Fixed base of a bench robot arm. It carries a turning table, its drive and a swing stop. Datum: swing axis, bench at z 0, mm.
- Bench: M8 on a 110 square; 5 mm pins at (±40, -52).
- Bearing inner ring: bore 80, width 8, from z 60.5; its clamp has twelve M3 on a 73 circle.
- Turning parts: gear 116 across, z 58 to 71.5; cable tube 65 across, down to z 40.
- Seal 122 x 4, top at z 76.
- Geared motor, 60 wide, from below: face z 53, pilot 30 at (-66.5, 0), M4 at (-81, ±36), 0.4 mesh adjustment; pinion 21 across, up to z 69.5; from x -96 outward the drive rises to z 63.
- Index plate, z 73: M3 at (-70.5, ±28), 3 mm pins at (-70.5, ±20).
- Stop, z 59, axes turned 19°: M6 at (75, ±6.5), 6 mm pins at (79, ±16.5); 2.8 kN sideways.
- Socket hood, 81 wide, up to z 49.5, let in to y 62.5: M4 at x ±34, z 7 and 42.
- Cable clip: M4 upward at (1.5, 54), z 38.5.
- 300 a year.

Bearing, gear, motor and cables all need room inside one body, so the part is mostly hollow. Sand casting in A356 gives that shape, and 300 a year do not pay for a die. The outside has 1° to 2° of draft.

Openings 58 mm wide and 36 mm high on three sides, and a wider one for the drive on the fourth, leave four legs and let the cables in. A nose reaches out over the motor's gearbox. Its pilot hole is a slot, 0.4 mm longer than wide, so the gearbox can slide into mesh.

One milling set-up makes the bearing spigot, gear cavity and seal bore, so they share an axis. The spigot ends 0.15 mm below the bearing's top, so the clamp grips the ring and not the casting. The 66 mm bore clears the cable tube by 0.5 mm all round.

The stop's ledge is cast 2 mm too high and milled flat. One of its two dowels takes the side load; the other sits in a slot in the stop and only keeps it from turning. One bench pin gets a hole and the other a slot, which forgives their spacing.

CAD program (CadQuery, mm):

```python
"""Base housing."""

import math
import cadquery as cq

PITCH = {2.5: 0.45, 3: 0.5, 4: 0.7, 5: 0.8, 6: 1}
CLEAR = {2.5: 2.9, 3: 3.4, 4: 4.5, 5: 5.5, 6: 6.6, 8: 9}
LEAD_IN = 0.5
PIN_LEAD = 0.3
PRESS = 0.02
LOCATE = 0.01
REAM_STOCK, REAM_ROOM = 0.2, 0.6
THREAD = {"clamp": 8.2, "index": 7, "case": 11.5, "panel": 7.5, "gear": 7, "table": 13, "upright": 14.5, "reducer": 15, "stop": 11.5,
          "motor": 7.5, "clip": 7, "buffer": 8.5, "block": 13.5, "post": 14.5, "edge": 5.8, "tap": 5, "standoff": 9.5, "pinion": 11.5, "dog": 7.5}
SMALL_DOWEL = 3
SMALL_DOWEL_L = 8


def polar(r, angle):
    return r * math.cos(math.radians(angle)), r * math.sin(math.radians(angle))


def circle_of(d, n, start=0):
    return [polar(d / 2, start + 360 * k / n) for k in range(n)]


def square_of(side):
    return [(sx * side / 2, sy * side / 2) for sx, sy in ((1, 1), (-1, 1), (-1, -1), (1, -1))]


def pair(x, y):
    return [(x, -y), (x, y)]


BASE_W, BASE_H, DRUM_D, DRUM_DRAFT, DRAFT, CAST_R = 130, 76, 143, 2, 1, 1.2
PAW_H, PAW_R, SCALLOP_R, SPOT_D, SPOT_DEEP = 13.5, 9, 9.5, 16, 1.5
BASE_HOLES = square_of(110)
LOCATOR_D, LOCATOR_DEEP, LOCATOR, LOCATOR_SLOT, SLOT_L = 5, 5, (40, -52), (-40, -52), 8
WINDOW_W, WINDOW_H, WINDOW_R = 58, 36, 3
WELL_D, WELL_H = 94, 47
NOSE_X, NOSE_W, NOSE_C, NOSE_LOW, NOSE_TOP = -110, 89, 8, 54, 73
TUNNEL_W, TUNNEL_END, TUNNEL_R = 72, -36, 16  # for the gearbox
ARCH_W, ARCH_END, ARCH_TOP = 64, -94, 64.5
PAD_Z, PAD_W, PAD_END = 53, 48, -43
BORE_D, FLOOR_Z, CAVITY_D, SHOULDER_D = 66, 57, 118, 84
SEAL_D = 122
SEAL_H = 4
ROLLER_BORE = 80
ROLLER_W = 8
ROLLER_Z = 60.5
ROLLER_TOP = ROLLER_Z + ROLLER_W
NIP = 0.15  # the spigot ends this much below the top of the ring that is clamped on it
CLAMP_SCREWS = circle_of(73, 12, 15)
MODULE, RING_TEETH, PINION_TEETH = 1, 114, 19
MESH_TRAVEL = 0.4
PINION_X = -MODULE * (RING_TEETH + PINION_TEETH) / 2
POCKET_D, POCKET_TOP = 30, 70  # for the pinion
CASE_SCREWS = pair(-81, 36)
INDEX_R = 70.5
INDEX_SCREWS = pair(-INDEX_R, 28)
INDEX_DOWELS, INDEX_DOWEL_OUT = pair(-INDEX_R, 20), 2.5
PANEL_W = 81
PANEL_R = 7.5
PANEL_Y = 62.5
PANEL_TOP = 49.5
PANEL_PLAY = 0.5
PANEL_SCREWS = [(x, z) for x in (-34, 34) for z in (7, 42)]
SWING_STOP_ANGLE = 19  # it leaves a key room to reach the bench screw beside it
LEDGE_X, LEDGE_Y, LEDGE_R, LEDGE_LOW, LEDGE_Z, LEDGE_WALL, LEDGE_STOCK = (50, 86), (-27, 23), 3, 42, 59, 67, 2
SWING_SCREWS, SWING_DOWELS, SWING_DOWEL, SWING_DOWEL_L = pair(75, 6.5), pair(79, 16.5), 6, 12
STANDOFF, STANDOFF_Z, STANDOFF_SPOT_D = [(1.5, 54)], 38.5, 12  # the base's clip hangs from the roof of the rear window


def above(z, spots):
    """Places on an upper face at z."""
    return [cq.Location(cq.Plane((x, y, z), (1, 0, 0), (0, 0, 1))) for x, y in spots]


def below(z, spots):
    """Places on an underside at z; spots on it keep their x and y."""
    return [cq.Location(cq.Plane((x, y, z), (1, 0, 0), (0, 0, -1))) for x, y in spots]


def cut_at(body, places, tool):
    return body.cut(cq.Compound.makeCompound([tool.moved(place) for place in places]))


def drilled(body, places, d, depth):
    return cut_at(body, places, cq.Solid.makeCylinder(d / 2, depth, cq.Vector(0, 0, -depth)))


def countersunk(body, places, d, size):
    return cut_at(body, places, cq.Solid.makeCone(d / 2, d / 2 + size, size, cq.Vector(0, 0, -size)))


def tap_drill(m):
    return round((m - PITCH[m]) * 20) / 20


def tap_room(m):
    return 2 * PITCH[m]


def tapped(body, places, m, depth):
    body = drilled(body, places, m, depth)
    return drilled(body, places, tap_drill(m), depth + tap_room(m))


def reamed(body, places, d, depth, tight=0):
    """`tight`: the undersize reamer of a dowel's pressed end."""
    body = drilled(body, places, d - tight, depth)
    body = drilled(body, places, d - REAM_STOCK, depth + REAM_ROOM)
    return countersunk(body, places, d - tight, PIN_LEAD)


def turned(*profile):
    """Revolves (r, z) corners about z."""
    return cq.Workplane("XZ").polyline(profile).close().revolve(360, (0, 0), (0, 1))


def on_ledge(spots):
    """Spots of the swing stop, as they lie on the housing."""
    return [polar(math.hypot(x, y), SWING_STOP_ANGLE + math.degrees(math.atan2(y, x))) for x, y in spots]


def rounded_rect(w, h, r, center=(0, 0)):
    return cq.Sketch().push([center]).rect(w, h).reset().vertices().fillet(r).reset()


def nose_outline():
    x0, x1, y = NOSE_X, -BASE_W / 4, NOSE_W / 2
    corners = [(x0 + NOSE_C, -y), (x1, -y), (x1, y), (x0 + NOSE_C, y), (x0, y - NOSE_C), (x0, NOSE_C - y)]
    return cq.Sketch().polygon(corners + corners[:1]).vertices().fillet(2 * CAST_R).reset()


def ledge_outline():
    return rounded_rect(LEDGE_X[1] - LEDGE_X[0], LEDGE_Y[1] - LEDGE_Y[0], LEDGE_R, (sum(LEDGE_X) / 2, sum(LEDGE_Y) / 2))


def gearbox_pad():
    """The pad under the nose; it flares at 45 degrees up to the roof and is rooted in it."""
    flare = NOSE_LOW - PAD_Z
    x0, x1, screw_x = ARCH_END + 2, PAD_END, CASE_SCREWS[0][0]
    ear_w, pad_w = 12 + 2 * flare, PAD_W + 2 * flare
    ears = (
        cq.Workplane("XY", origin=(screw_x, 0, PAD_Z))
        .slot2D(2 * CASE_SCREWS[1][1] + ear_w, ear_w, 90)
        .extrude(2 * flare)
    )
    return (
        cq.Workplane("XY", origin=((x0 + x1) / 2, 0, PAD_Z))
        .rect(x1 - x0 + 2 * flare, pad_w)
        .extrude(2 * flare)
        .edges("|Z")
        .fillet(WINDOW_R / 1.5 + flare)
        .union(ears)
        .edges("|Z")
        .filter(lambda e: abs(abs(e.Center().x - screw_x) - ear_w / 2) < 0.1 and abs(abs(e.Center().y) - pad_w / 2) < 0.1)
        .fillet(WINDOW_R / 1.5 - flare)
        .faces("<Z")
        .edges()
        .chamfer(flare)
    )


def rounded_block(outline, z0, z1, radius, taper=0):
    return (
        cq.Workplane("XY", origin=(0, 0, z0))
        .placeSketch(outline)
        .extrude(z1 - z0, taper=taper)
        .faces(">Z")
        .edges()
        .fillet(radius)
    )


def housing_outside():
    """The drum, flattened on four sides and hollowed at the corners, with its paws, nose and ledge."""
    foot_r = DRUM_D / 2 + math.tan(math.radians(DRUM_DRAFT)) * BASE_H
    drum = cq.Workplane(obj=cq.Solid.makeCone(foot_r, DRUM_D / 2, BASE_H)).rotate((0, 0, 0), (0, 0, 1), 10)
    scallop = cq.Solid.makeCone(SCALLOP_R, SCALLOP_R + math.tan(math.radians(DRAFT)) * BASE_H, BASE_H)
    square = rounded_rect(BASE_W, BASE_W, PAW_R)
    ledge = rounded_block(ledge_outline(), LEDGE_LOW, LEDGE_Z + LEDGE_STOCK, CAST_R, DRAFT)
    return (
        cut_at(drum, above(PAW_H - CAST_R, BASE_HOLES), scallop)
        .intersect(cq.Workplane("XY").placeSketch(square).extrude(BASE_H, taper=DRAFT))
        .edges()
        .filter(lambda e: e.BoundingBox().zlen > 0.9 * BASE_H)
        .fillet(CAST_R)
        .union(rounded_block(square, 0, PAW_H, CAST_R, DRAFT))
        .union(rounded_block(nose_outline(), NOSE_LOW, NOSE_TOP, CAST_R, DRAFT))
        .union(ledge.rotate((0, 0, 0), (0, 0, 1), SWING_STOP_ANGLE))
    )


def housing_underside():
    """The room between the legs, under the nose and round the motor."""
    window = rounded_rect(WINDOW_W, 2 * WINDOW_H, WINDOW_R)
    well = cq.Sketch().circle(WELL_D / 2)
    tunnel = rounded_rect(BASE_W, TUNNEL_W, TUNNEL_R, (TUNNEL_END - BASE_W / 2, 0))
    arch = (
        cq.Workplane("YZ", origin=(ARCH_END - BASE_W / 2, 0, 0))
        .placeSketch(rounded_rect(ARCH_W, ARCH_TOP, 5, (0, ARCH_TOP / 2)))
        .extrude(BASE_W / 2)
        .faces(">X")
        .edges()
        .fillet(WINDOW_R)
    )
    return (
        cq.Workplane("XZ")
        .placeSketch(window)
        .extrude(BASE_W, both=True)
        .union(cq.Workplane("YZ").placeSketch(window).extrude(BASE_W))
        .union(rounded_block(well, -WELL_H, WELL_H, WINDOW_R))
        .union(rounded_block(tunnel, -WELL_H, NOSE_LOW, WINDOW_R))
        .union(arch)
    )


def panel_recess():
    outline = rounded_rect(PANEL_W + 2 * PANEL_PLAY, 2 * (PANEL_TOP + PANEL_PLAY), PANEL_R + PANEL_PLAY)
    return cq.Workplane("XZ", origin=(0, PANEL_Y, 0)).placeSketch(outline).extrude(-BASE_W / 2)


def pilot_slot():
    """The gearbox's pilot slides in it toward the table's axis."""
    return (
        cq.Workplane("XY", origin=(PINION_X, 0, PAD_Z))
        .slot2D(MESH_TRAVEL + POCKET_D, POCKET_D)
        .extrude(POCKET_TOP - PAD_Z)
    )


PANEL_TAPS = [cq.Location(cq.Plane((x, PANEL_Y, z), (1, 0, 0), (0, 1, 0))) for x, z in PANEL_SCREWS]

housing = housing_outside().cut(housing_underside()).union(gearbox_pad()).cut(panel_recess())

top, seat, shoulder = ROLLER_TOP - NIP, (ROLLER_BORE - LOCATE) / 2, SHOULDER_D / 2
housing = housing.cut(
    turned((0, WELL_H - 1), (BORE_D / 2, WELL_H - 1), (BORE_D / 2, top), (seat - LEAD_IN, top), (seat, top - LEAD_IN), (seat, ROLLER_Z),
           (shoulder, ROLLER_Z), (shoulder, FLOOR_Z), (CAVITY_D / 2, FLOOR_Z), (CAVITY_D / 2, BASE_H - SEAL_H), (SEAL_D / 2, BASE_H - SEAL_H),
           (SEAL_D / 2, BASE_H - LEAD_IN), (SEAL_D / 2 + LEAD_IN, BASE_H), (0, BASE_H))
)
housing = housing.cut(pilot_slot())
housing = countersunk(housing, below(PAD_Z, [(PINION_X, 0)]), POCKET_D - MESH_TRAVEL, LEAD_IN + MESH_TRAVEL)

housing = drilled(housing, above(PAW_H, BASE_HOLES), SPOT_D, SPOT_DEEP)
housing = drilled(housing, above(PAW_H, BASE_HOLES), CLEAR[8], PAW_H)
housing = reamed(housing, below(0, [LOCATOR]), LOCATOR_D, LOCATOR_DEEP)
housing = housing.cut(cq.Workplane("XY").pushPoints([LOCATOR_SLOT]).slot2D(SLOT_L, LOCATOR_D).extrude(LOCATOR_DEEP))

housing = tapped(housing, above(top, CLAMP_SCREWS), 3, THREAD["clamp"])
housing = tapped(housing, above(NOSE_TOP, INDEX_SCREWS), 3, THREAD["index"])
housing = reamed(housing, above(NOSE_TOP, INDEX_DOWELS), SMALL_DOWEL, SMALL_DOWEL_L - INDEX_DOWEL_OUT, PRESS)

housing = housing.cut(
    cq.Workplane("XY")
    .box(BASE_W, BASE_W, BASE_H, centered=(False, True, False))
    .translate((LEDGE_WALL, 0, LEDGE_Z))
    .rotate((0, 0, 0), (0, 0, 1), SWING_STOP_ANGLE)
)
housing = tapped(housing, above(LEDGE_Z, on_ledge(SWING_SCREWS)), 6, LEDGE_Z - LEDGE_LOW)
housing = reamed(housing, above(LEDGE_Z, on_ledge(SWING_DOWELS)), SWING_DOWEL, SWING_DOWEL_L / 2, PRESS)

housing = drilled(housing, below(WINDOW_H, STANDOFF), STANDOFF_SPOT_D, STANDOFF_Z - WINDOW_H)
housing = tapped(housing, below(STANDOFF_Z, STANDOFF), 4, THREAD["standoff"])
housing = tapped(housing, below(PAD_Z, CASE_SCREWS), 4, THREAD["case"])
housing = tapped(housing, PANEL_TAPS, 4, THREAD["panel"])

result = housing
```
